- Closes the encoder room at the back of a servo motor. A workshop takes it off to reach the encoder.
- Datum: the motor's axis, on the housing's rear face, seen from the shaft end with the top at 90°.
- The housing's end is an 82.7 mm square with a flute in each corner. The flats between the flutes are 53.1 mm wide, and the flutes' inner corners have a 9.7 mm radius. Long drivers for the mounting bolts pass along these flutes, so they must stay open.
- Four blind M3 threads, 7 mm deep, at radius 44.3, at 58.7° and every 90°.
- A sponge gasket, 1.5 mm thick, lies in a 1 mm recess inside the screws.
- No load but the gasket's push and water from a hose; IP65.
- Up to 5 mm of extra length is free behind the housing.
- 3,000 a year.

With nothing to carry but the push of a soft gasket, a flat plate is enough. It is laser-cut from 2 mm 5052-H32 sheet, so the fluted outline needs no tool, then tumbled and painted.

- The outline repeats the housing's end. The corners stay open for the drivers, and no edge overhangs to catch.
- The lid seats on the metal rim round the recess. That fixes the gasket's squeeze at 1.5 to 1.0 mm, a third, however hard the screws are tightened.
- Four 3.4 mm holes clear the M3 screws and leave 1.8 mm of metal to the nearest edge. They lie outside the gasket over blind threads, so they need no seals of their own.
- An 8 mm screw passes 2 mm of lid and holds by 6 mm in the 7 mm thread.

The model, in build123d:

```python
"""Rear lid. z points toward the shaft end and y up; z = 0 is the outer face, so the housing's rear face lies at z = 2."""

from math import cos, radians, sin, tan
from build123d import *

def polar(r, angle):
    return r * cos(radians(angle)), r * sin(radians(angle))


def slope(length, angle):
    return length * tan(radians(angle))


CLEARANCE_HOLE = {2.5: 2.9, 3: 3.4, 4: 4.5}
BODY_W = 85
FLAT_W = 55.4
FLUTE_R = 8.5
EDGE_R = 0.5
REAR_L, REAR_DRAFT, LID_T = 67, 1, 2
LID_M = 3
LID_AT = [polar(44.3, 58.7 + 90 * k) for k in range(4)]
END_SHRINK = slope(REAR_L, REAR_DRAFT)


def fluted_square(shrink=0.0):
    """The body's section: a square with a flute in each corner for the mounting bolts."""
    width, flat = BODY_W - 2 * shrink, FLAT_W - 2 * shrink
    with BuildSketch(mode=Mode.PRIVATE) as section:
        Rectangle(width, width)
        with GridLocations(flat + FLAT_W, flat + FLAT_W, 2, 2):
            RectangleRounded(FLAT_W, FLAT_W, FLUTE_R + shrink, mode=Mode.SUBTRACT)
        fillet([v for v in section.vertices() if max(abs(v.X), abs(v.Y)) > width / 2 - 0.01], EDGE_R)
    return section.sketch


section = fluted_square(END_SHRINK)
with BuildPart() as lid:
    extrude(section, LID_T)
    with Locations(LID_AT):
        Hole(CLEARANCE_HOLE[LID_M] / 2)

result = lid.part
```
